When an orchard robot is stranded, it is pulled home by a bought forged eye with an M16 shank 26 mm long. This part holds the eye on the foremost cross tube of the frame, a 40 × 40 mm box tube with 4 mm walls and 490 mm long. The eye points straight ahead from the centre of the tube's front face. The machine weighs 600 kg, and a jerk while towing may reach 5,000 N forward. The tube may be drilled. It works outdoors in mud and wet grass, and ten are made each year.

A 4 mm tube wall would give an M16 thread only two turns, so the eye needs a solid piece in front of it. A sawn bar of S235, 30 mm deep, 35 high and 170 long, takes the whole 26 mm shank with 4 mm to spare before the tube.

Two 13.5 mm holes, 130 mm apart, take M12 bolts that pass right through the tube. A forward pull bends the bar between them: 5,000 × 130 / 4 = 162 N m. The weakest section is at the threaded hole, where (35 - 16) × 30² / 6 = 2,850 mm³ remain. That gives 57 MPa, about a quarter of the yield strength. Sawing, three holes and one tap are all the work it needs.

The part in build123d (millimetres):

```python
"""Tow bar. x points forward, y up and z along the tube; the origin is the middle of the bar, 15 mm ahead of the tube's front face."""

from build123d import *

X = Vector(1, 0, 0)
CLEAR = {3: 3.4, 4: 4.5, 5: 5.5, 6: 6.6, 8: 9, 10: 11, 12: 13.5}
TOW_BAR = (30, 35, 170)
TOW_BOLTS = (-65, 65)
TOW_THREAD = 16


def block(xs, ys, zs, r=0, mode=Mode.ADD):
    """A rectangle between limits, with round corners, extruded along z."""
    with BuildSketch(Plane.XY.offset(zs[0])) as base:
        with Locations((sum(xs) / 2, sum(ys) / 2)):
            RectangleRounded(xs[1] - xs[0], ys[1] - ys[0], r) if r else Rectangle(xs[1] - xs[0], ys[1] - ys[0])
    extrude(base.sketch, amount=zs[1] - zs[0], mode=mode)


def about(size):
    return -size / 2, size / 2


def bosses(d, points, way, length, mode=Mode.ADD):
    with Locations(*[Plane(p, z_dir=way).location for p in points]):
        Cylinder(d / 2, length, align=(Align.CENTER, Align.CENTER, Align.MIN), mode=mode)


def holes(d, points, way, length):
    bosses(d, points, way, length, Mode.SUBTRACT)


depth, h, length = TOW_BAR
with BuildPart() as bar:
    block(about(depth), about(h), about(length))
    holes(CLEAR[12], [(depth / 2, 0, z) for z in TOW_BOLTS], -X, depth)
    holes(TOW_THREAD, [(depth / 2, 0, 0)], -X, depth)

result = bar.part
```
